We need the body of a two-armed robot, between its waist drive and its shoulders. Zero is the centre of the drive's output face, z is up and the robot looks toward -y. The output is 220 mm across, with M10 threads on a 190 mm circle at 15, 45, 135, 165, 195, 225, 315 and 345°, and 10 mm pins at 75 and 255°. The fixed drive below is 294 mm across, and the base's top lies at z = -90 mm.

The shoulder actuators' output faces are centred at x = ±242, y = -158, z = 313 mm and splay outward by 10°. Each has a 135 mm flange seated 25 mm behind that face, on twelve M5 on a 124 mm circle, and a 112 mm motor reaching back 115 mm. Cables rise through the middle to both. Peaks are 1,350 N m at the waist and 459 N m at each shoulder, and stretched arms tip it with about 500 N m. It is lifted in by crane. We make 40 a year.

Two wide-set shoulders on one round output lead to a Y: a trunk that spreads into a yoke round both actuators. It is hollow, because motors and cables live inside. At 40 a year that means a cored sand casting in A356 with walls 8 mm thick, milled only at its seats and across the roof, where they are cast thicker.

The floor is 15 mm thick where it bolts to the output. A recess 3 mm deep centres it on the 220 mm rim, and the pins stand in radial slots, so they set the angle without fighting that rim. Eight screws at 20 kN hold 8 × 20 × 0.15 × 0.095 = 2.28 kN m by friction, against the 1.35 kN m peak. They go in from above through 18 mm holes in the roof, in line with them.

A 150 mm hole in the floor passes the cables, and a 222 × 160 mm window in the chest gives hands access. Below the floor a ring, 337 mm inside, shrouds the drive and ends 2 mm above the base. Four M8 threads in the roof take lifting eyes.

If the core simply followed the outside, milling would leave two walls too thin. Round the inner half of each shoulder seat a band 5 mm wide would keep only 2.5 mm, and just 0.5 mm where the zero mark is cut 2 mm deep into it below the seat, so a slightly shifted core would let the cutter through; the roof would keep as little as 4.5 mm beside its 14 mm thick middle. So the core round each seat is set back to 9 mm behind the output face, out to a 176 mm circle, and under the roof it ends no higher than z = 382 mm. That leaves 8 mm at both, and 6 mm under the zero marks.

The model, in CadQuery:

```python
"""Torso."""

import math
import cadquery as cq

SEAM = 1  # running gap between two links
LEAD = 0.5  # lead-in chamfer
PLATE_BREAK = 0.5  # chamfer on the open edges of thick plates and of the waist ring
STOCK, PRINT, DRAFT = 3, 25, 0.02  # machining stock; length of a core print; its slope
THREADS = {3: 0.5, 4: 0.7, 5: 0.8, 8: 1.25}  # pitches
M10_CLEAR = 11
PIN_SLOT = 1
NOTCH_D, NOTCH_DEPTH = 7, 1.5  # the zero marks
SIZE_32 = dict(flange=135, pcd=124, bolt=5, count=12, body=112, rise=25, ring=12)  # ring: thickness of the link's seat ring
CYCLO = dict(output=220, out_pcd=190, web=15, recess=3)
OUTPUT_SCREWS, OUTPUT_PINS = (15, 45, 135, 165, 195, 225, 315, 345), (75, 105, 255, 285)  # twelve places
WAIST_PINS = OUTPUT_PINS[::2]  # the torso, which is clamped metal on metal, needs pins in only two opposite holes of the output's four
DRIVE_PIN_D = 10
WAIST_HOLE = 18
WAIST_RING, SKIRT, NECK, RING_Z, TORSO_WALL, RING_WALL = 365, 416, 364, (-88, -42), 8, 14
SHOULDER_X, SHOULDER_Y, SHOULDER_Z, SHOULDER_R, SPLAY = 242, -158, 313, 77, 10
WING_FRONT, WING_BACK, WING_FLAT, WING_ROOT = -176, 90, 165, (148, 62, 36)
TRUNK_ROWS = ((-206, 138, 250), (-170, 174, 258), (0, 184, 264), (150, 176, 258), (197, 139, 248), (211, 60, 240))  # y, half width, top
CHEST_Y, CHEST_Z, CHEST_COVER = -203, 145, (262, 196)
TORSO_TOP = 392
TOP_PLATE_SIZE = (130, 60)
TOP_PLATE_Y = -24
FRONT_PADS = 48
FRONT_PAD_Z = (311, 358)
TOP_BOLTS = (150, 186)
ZERO_PLATE, ZERO_HOLES = (84, 30), 64
BIG_BARREL = 144
UP = (True, True, False)
HERE = cq.Location()


def frame(origin, z, x=(1, 0, 0)):
    return cq.Location(cq.Plane(origin=origin, xDir=x, normal=z))


def lift(at, z):
    return at * cq.Location((0, 0, z))


def flip(at, z=0):
    return lift(at, z) * cq.Location((0, 0, 0), (1, 0, 0), 180)


def ring(at, pcd, angles):
    """Places on a bolt circle."""
    return [at * cq.Location((0, 0, 0), (0, 0, 1), a) * cq.Location((pcd / 2, 0, 0)) for a in angles]


def spots(at, places):
    return [at * cq.Location((x, y, 0)) for x, y in places]


def oblong(w, h):
    x, y = w / 2, h / 2
    return [(x, y), (-x, y), (-x, -y), (x, -y)]


def spun(outline, at=HERE):
    """The solid of revolution of a closed outline of (radius, z)."""
    solid = cq.Workplane("XZ").polyline(outline).close().revolve(360, (0, 0), (0, 1)).val()
    return solid.moved(at * cq.Location((0, 0, 0), (0, 0, 1), 37))


def rod(d, z0, z1, at=HERE):
    return spun([(0, z0), (d / 2, z0), (d / 2, z1), (0, z1)], at)


def hull(circles, inset=0):
    """The outline that wraps circles (x, y, r), listed anticlockwise."""
    normals = [math.atan2(b[1] - a[1], b[0] - a[0]) - math.acos((a[2] - b[2]) / math.dist(a[:2], b[:2]))
               for a, b in zip(circles, (*circles[1:], circles[0]))]
    arcs = []
    for (x, y, r), start, end in zip(circles, (normals[-1], *normals), normals):
        turns = [start + f * ((end - start) % math.tau) for f in (0, 0.5, 1)]
        arcs.append([cq.Vector(x + (r - inset) * math.cos(t), y + (r - inset) * math.sin(t), 0) for t in turns])
    edges = []
    for a, b in zip(arcs, (*arcs[1:], arcs[0])):
        edges += [cq.Edge.makeThreePointArc(*a), cq.Edge.makeLine(a[2], b[0])]
    return cq.Wire.assembleEdges(edges)


def tub(circles, levels, at):
    """A faceted body on one outline; levels are (z, inset)."""
    return cq.Solid.makeLoft([hull(circles, inset).moved(lift(at, z)) for z, inset in levels], True)


def faced(at, x0, y0, x1, y1, height=8):
    """A flat on z = 0, over a rectangle."""
    return cq.Solid.makeBox(x1 - x0, y1 - y0, height, cq.Vector(x0, y0, 0)).moved(at)


def bored(at, d, depth):
    r = d / 2
    return spun([(0, 0.1), (r + LEAD + 0.1, 0.1), (r, -LEAD), (r, -depth), (0, -depth)], at)


def drilled(places, d, depth):
    return [rod(d, -depth - 0.3, 0.1, at) for at in places]


def tapped(places, d, depth, through=False):
    pitch = THREADS[d]
    core, deep = round(d - pitch, 2), depth + (3.6 if through else 2) * pitch
    full = depth + (2 * pitch if through else 0)  # past the far side of a through hole
    outline = [(0, 0.1), (d / 2, 0.1), (d / 2, -full), (core / 2, -full), (core / 2, -deep), (0, -deep - 0.18 * core)]
    return [spun(outline, at) for at in places]


def slotted(places, width, depth):
    """Slots along each place's x. A pin in one bears on the flanks, and is free along it."""
    slot = cq.Workplane(origin=(0, 0, -depth - 0.5)).slot2D(width + PIN_SLOT, width).extrude(depth + 0.6).val()
    return [slot.moved(at) for at in places]


def shoulder_socket(side):
    splay = math.radians(SPLAY)
    return frame((side * SHOULDER_X, SHOULDER_Y, SHOULDER_Z), (side * math.sin(splay), -math.cos(splay), 0), (0, 0, -1))


SOCKET_FACING = 2 * SHOULDER_R + 6


def socket_cuts(at):
    """The seat of an actuator: rim, room for its flange, centring bore and threads."""
    s = SIZE_32
    rim, seat = lift(at, -SEAM), lift(at, -s["rise"])
    angles = [(k + 0.5) * 360 / s["count"] for k in range(s["count"])]
    # The notch in the rim, lined up across the seam, shows the motor turn in which zero lies.
    notch = ring(rim, BIG_BARREL - 2 * NOTCH_DEPTH + NOTCH_D, [0])[0]
    return [rod(SOCKET_FACING, 0, 8, rim),
            bored(rim, s["flange"] + 2, s["rise"] - SEAM),
            bored(seat, s["body"], s["ring"] + 1),
            *tapped(ring(seat, s["pcd"], angles), s["bolt"], s["ring"], through=True),
            rod(NOTCH_D, -2, 0.1, notch)]


CHEST_AT, ROOF_AT = frame((0, CHEST_Y, CHEST_Z), (0, -1, 0)), cq.Location((0, TOP_PLATE_Y, TORSO_TOP - 2))
FRONT_AT = frame((0, WING_FRONT - 2, 0), (0, -1, 0))
ZERO_AT = frame((0, -WAIST_RING / 2 - 1, sum(RING_Z) / 2 - 2), (0, -1, 0))
CHEST_SCREWS = [(x, y) for x in (-121, -40, 40, 121) for y in (-90, -30, 30, 90) if abs(x) > 100 or abs(y) > 80]
TOP_PLATE_SCREWS = oblong(TOP_PLATE_SIZE[0] - 16, TOP_PLATE_SIZE[1] - 16)
TOP_BOX_SCREWS = ((-24, 16), (24, -16))
ZERO_SCREWS = ((-ZERO_HOLES / 2, 9), (ZERO_HOLES / 2, 9))
WAIST_ACCESS = ring(cq.Location((0, 0, TORSO_TOP - 2)), CYCLO["out_pcd"], OUTPUT_SCREWS)
TORSO_CUTS = [
    faced(CHEST_AT, -150, -125, 150, 112),
    *tapped(spots(CHEST_AT, CHEST_SCREWS), 4, 10, True),
    faced(FRONT_AT, -70, 298, 70, 375, 4),
    *tapped(spots(FRONT_AT, [(x, z) for x in (-FRONT_PADS, FRONT_PADS) for z in FRONT_PAD_Z]), 8, 10, True),
    *tapped(spots(ZERO_AT, ZERO_SCREWS), 4, 9),
    faced(ROOF_AT, -290, -154, 290, 150, 6),
    bored(ROOF_AT, 16, 15),
    *tapped(spots(ROOF_AT, TOP_PLATE_SCREWS), 4, 14, True),
    *tapped(spots(ROOF_AT, [(side * x, 0) for side in (-1, 1) for x in TOP_BOLTS]), 8, 14, True),
    *tapped(spots(ROOF_AT, TOP_BOX_SCREWS), 3, 8),
    rod(WAIST_RING + 16, 0, 10, flip(HERE, RING_Z[0])),
    rod(CYCLO["output"] + 24, 0, 5, flip(HERE, -CYCLO["recess"])),
    bored(flip(HERE, -CYCLO["recess"]), CYCLO["output"], CYCLO["recess"]),
    bored(flip(HERE), 150, CYCLO["web"] + 4),
    *drilled(ring(flip(HERE), CYCLO["out_pcd"], OUTPUT_SCREWS), M10_CLEAR, CYCLO["web"]),
    *slotted([flip(at) for at in ring(HERE, CYCLO["out_pcd"], WAIST_PINS)], DRIVE_PIN_D, CYCLO["web"]),
    *drilled(WAIST_ACCESS, WAIST_HOLE, 15),
    rod(CYCLO["out_pcd"] + 22, -6, 0, flip(HERE, CYCLO["web"])),
    *socket_cuts(shoulder_socket(-1)),
    *socket_cuts(shoulder_socket(1)),
]


def torso_body(inset):
    """The trunk with its chest, and the Y-shaped yoke that carries the shoulders."""
    x, z, r = WING_ROOT
    yoke = ((SHOULDER_X, SHOULDER_Z, SHOULDER_R), (-SHOULDER_X, SHOULDER_Z, SHOULDER_R), (-x, z, r), (x, z, r))
    front, sweep = WING_FRONT + inset, 200 * math.tan(math.radians(SPLAY))
    limits = (
        cq.Workplane()
        .polyline([(-WING_FLAT, front), (WING_FLAT, front), (WING_FLAT + 200, front + sweep), (WING_FLAT + 200, 200),
                   (-WING_FLAT - 200, 200), (-WING_FLAT - 200, front + sweep)])
        .close()
        .extrude(500)
    )
    levels = [(inset - WING_BACK, inset + 8), (10 - WING_BACK, inset - 1.5), (0, inset - 3.5), (1 - WING_FRONT, inset)]
    wings = cq.Workplane(obj=tub(yoke, levels, frame((0, 0, 0), (0, -1, 0)))).intersect(limits)

    rows = []
    for y, half, top in TRUNK_ROWS:
        x = half - 14
        row = hull([(x, top - 14, 14), (-x, top - 14, 14), (-x, -46, 14), (x, -46, 14)], inset)
        rows.append(row.moved(frame((0, y * (1 - inset / 130), 0), (0, -1, 0))))
    return (
        cq.Workplane(obj=cq.Solid.makeLoft(rows, True))
        .intersect(spun([(0, -22), (178 - inset, -22), (262 - inset, 46 + inset), (262 - inset, 300), (0, 300)]))
        .union(wings)
    )


def torso_skin():
    low, high = RING_Z
    skin = torso_body(0).union(
        spun([(0, low - STOCK - 1), (WAIST_RING / 2, low - STOCK - 1), (WAIST_RING / 2, high - 2), (SKIRT / 2 - 3, high),
              (SKIRT / 2, high + 4), (SKIRT / 2 - 1, high + 20),
              (SKIRT / 2 - 7, high + 38), (NECK / 2, 28), (0, 28)]))
    for x in (-FRONT_PADS, FRONT_PADS):
        skin = skin.union(tub([(x, z, 12) for z in FRONT_PAD_Z], [(-4, 0), (2, 1)], FRONT_AT))
    return skin.union(tub([(x, y, 5) for x, y in oblong(ZERO_PLATE[0] - 4, ZERO_PLATE[1] - 4)], [(-12, 0), (0, 1)], ZERO_AT))


def torso_cores():
    chest = (
        cq.Workplane("XZ", origin=(0, CHEST_Y + 22, CHEST_Z))
        .rect(CHEST_COVER[0] - 40, CHEST_COVER[1] - 36)
        .extrude(22 + PRINT)
        .edges("|Y")
        .fillet(12)
    )
    inside, low = WAIST_RING / 2 - RING_WALL, RING_Z[0] - STOCK
    output, recess = CYCLO["output"] / 2, CYCLO["recess"]
    core = (
        torso_body(TORSO_WALL)
        .cut(cq.Workplane(origin=(0, 0, -60)).box(700, 500, CYCLO["web"] + 62, centered=UP))
        .cut(cq.Workplane(origin=(0, TOP_PLATE_Y, TORSO_TOP - 16)).box(420, 122, 21, centered=UP))
        # leaves a full wall under the milled roof
        .cut(cq.Workplane(origin=(0, TOP_PLATE_Y, TORSO_TOP - 2 - TORSO_WALL)).box(700, 500, 7 + TORSO_WALL, centered=UP))
        .union(chest)
        .union(spun([(0, low - PRINT), (inside + 24, low - PRINT), (inside + 14.05, low), (inside, low), (inside, -34),
                     (inside + 20, -26), (inside + 12, 0), (output + 16, 0),
                     (output + 8, -recess - 2), (75 - STOCK, -recess - 2), (75 - STOCK, 25), (0, 25)]))
    )
    s = SIZE_32
    seat, mouth = -s["rise"], PRINT - SEAM
    print_r = s["flange"] / 2 + 1 - STOCK
    for side in (-1, 1):
        at = shoulder_socket(side)
        core = (
            core
            .cut(rod(SOCKET_FACING + 2 * TORSO_WALL, -SEAM - TORSO_WALL, 60, at))  # leaves a full wall behind the seat's facing
            .cut(rod(s["flange"] + 15, seat - s["ring"], 60, at))
            .union(rod(s["body"] - 2 * STOCK, seat - s["ring"] - 2, seat + STOCK + 1, at))
            .union(spun([(0, seat + STOCK), (print_r, seat + STOCK),
                         (print_r - DRAFT * (mouth - seat - STOCK), mouth), (0, mouth)], at))
        )
    return core


casting = torso_skin().cut(torso_cores())
torso = cq.Workplane(obj=casting.val().cut(*TORSO_CUTS)).clean()

result = torso.faces("<Z").edges().chamfer(PLATE_BREAK)
```
